A fire nozzle changes from fog to solid jet when a sleeve slides forward round its outlet. Design that sleeve. Positions count forward from the shoulder on the nozzle body where the sleeve stops when right back.

- It slides on a cylinder of 104 mm, which ends at 116 mm. The body's lip, 86 mm across, is at 129 mm, and the spray leaves it at 60° to the axis.
- Stroke: 40 mm. Right back, the spray must open wide; right forward, the sleeve gathers it into a jet.
- An actuator rod, 16 mm thick, runs 86 mm from the axis. Its eye takes an M8 screw, on a seat 24 mm across at 74 mm radius, at 69 mm when the sleeve is back.
- The push is up to 1,080 N, along the rod.
- Gritty water, frost, no grease. No water may leak out backwards or stay inside.
- 60 a year.

The rod pushes 86 mm off the axis, so the sleeve wants to tilt and jam. I let it ride on two PTFE guide bands, 55 mm apart. The 1,080 N hold for bands 62 mm apart; at 55 mm their friction (0.15) lifts the push to about 1.2 kN, which the 1,500 N actuator can give. They take 1,190 × 86 / 55 = 1.9 kN each, and the 104.6 mm bore stays clear of the body. An O-ring ahead of both, in a groove 71 to 75 mm from the rear edge, stops water going backwards. At full stroke its groove is still on the cylinder, by 1 mm.

The sleeve is 142 mm long, turned from 6061 hollow bar and hard anodised against grit. Most of the rear is 118 mm across. At the rod's eye a 150 mm rim gives depth for the M8 thread, which the thin wall couldn't hold, and stays 3 mm clear of the rod.

In front, the bore is 110 mm and flares to 135 mm at the mouth. Right forward, the straight part gathers the spray. Right back, the mouth clears the spray's edge by 2 mm; a sleeve of 144 mm would cut 1.1 mm into it.

Frost puts the O-ring ahead of the bands. Halfway between them, it would leave 29 mm of the 0.3 mm gap, behind and ahead of the front band, open to the water, and ice there, at about 1 N/mm², would grip the sleeve with over 9 kN. Where it lies, 1 mm of gap is left, and 0.3 kN, which the actuator can break. The 110 mm bore starts right in front of it, at 78 mm. A 4 mm hole at the very bottom, at 79 mm, drains the bore through the 150 mm rim; it breaks into the bore's rear end, where water gathers when the nozzle points up.

The model, in FreeCAD:

```python
"""Pattern sleeve. It rides on its two guide bands, clear of the body.
z runs forward; the rear edge, which meets the body's shoulder when the sleeve is right back, is at z = 350."""

import FreeCAD as App
import Part
from FreeCAD import Vector
import math

SLEEVE_START = 350
MOUTH = 492  # right back, it clears the spray's edge by 2
GUIDE_D = 104
BAND_T, BAND_W, BAND_Z, SEAL_Z = 1.5, 9.7, (353, 408), 423  # two guide bands in the sleeve, and ahead of them an O-ring, which keeps water and frost out of the gap
ACTUATOR_ANGLE = 31
ROD_EYE = 419
EYE_SEAT_R = 74
EYE_SEAT_D = 24
COARSE = {3: 0.5, 4: 0.7, 5: 0.8, 6: 1, 8: 1.25, 10: 1.5, 12: 1.75, 16: 2}
UP = Vector(0, 0, 1)


def sin(degrees):
    return math.sin(math.radians(degrees))


def cos(degrees):
    return math.cos(math.radians(degrees))


def tan(degrees):
    return math.tan(math.radians(degrees))


def at(point, way=UP):
    """A place at the point, with its z along way."""
    return App.Placement(Vector(*point), App.Rotation(UP, Vector(*way)))


def half_section(*points):
    """The section of a round piece as (diameter, z); a third number chamfers that corner."""
    corners = [Vector(p[0] / 2, 0, p[1]) for p in points]
    outline = []
    for k, (corner, point) in enumerate(zip(corners, points)):
        neighbours = (corners[k - 1], corners[(k + 1) % len(corners)])
        outline += [corner + (n - corner).normalize() * point[2] for n in neighbours] if len(point) > 2 else [corner]
    return Part.Face(Part.makePolygon(outline + outline[:1]))


def turn(*points):
    return half_section(*points).revolve(Vector(0, 0, 0), UP, 360)


def peg(diameter, z0, z1, place):
    """A cylinder from z0 to z1 along the place's z."""
    return Part.makeCylinder(diameter / 2, z1 - z0, Vector(0, 0, z0)).transformed(place.toMatrix())


def tapped(diameter, depth, place):
    """A blind thread below the place, with the tap's run-out and the drill's point."""
    core, end = diameter - COARSE[diameter], -depth - 2 * COARSE[diameter]
    hole = turn((0, 1), (diameter, 1), (diameter, -depth), (core, -depth), (core, end), (0, end - core / 2 / tan(59)))
    return hole.transformed(place.toMatrix())


def actuator_place(angle, radius, z):
    return at((radius * cos(ACTUATOR_ANGLE + angle), radius * sin(ACTUATOR_ANGLE + angle), z), (cos(ACTUATOR_ANGLE + angle), sin(ACTUATOR_ANGLE + angle), 0))


SLEEVE_DRAIN = at((0, -75, 429), (0, -1, 0))  # at the very bottom, in the rear end of the wide bore
SLEEVE_BORE, BAND_D = GUIDE_D + 0.6, GUIDE_D + 0.1 + 2 * BAND_T
SLEEVE_GROOVES = [(GUIDE_D + 5, SEAL_Z - 2, SEAL_Z + 2), (BAND_D, BAND_Z[1] - 0.1, BAND_Z[1] + BAND_W + 0.1), (BAND_D, BAND_Z[0] - 0.1, BAND_Z[0] + BAND_W + 0.1)]

grooves = [point for d, z0, z1 in SLEEVE_GROOVES for point in ((SLEEVE_BORE, z1), (d, z1), (d, z0), (SLEEVE_BORE, z0))]
sleeve = turn((SLEEVE_BORE, SLEEVE_START, 1), (118, SLEEVE_START, 1), (118, 392), (150, 400), (150, 438, 2), (140, 438), (140, MOUTH, 0.5), (135, MOUTH), (110, MOUTH - 14), (110, 428), (SLEEVE_BORE, 426), *grooves)
sleeve = sleeve.cut(peg(EYE_SEAT_D, 0, 5, actuator_place(0, EYE_SEAT_R, ROD_EYE)))
sleeve = sleeve.cut(tapped(8, 12, actuator_place(0, EYE_SEAT_R, ROD_EYE)))
sleeve = sleeve.cut(peg(4, -23, 1, SLEEVE_DRAIN))

result = sleeve
Part.show(result)
```
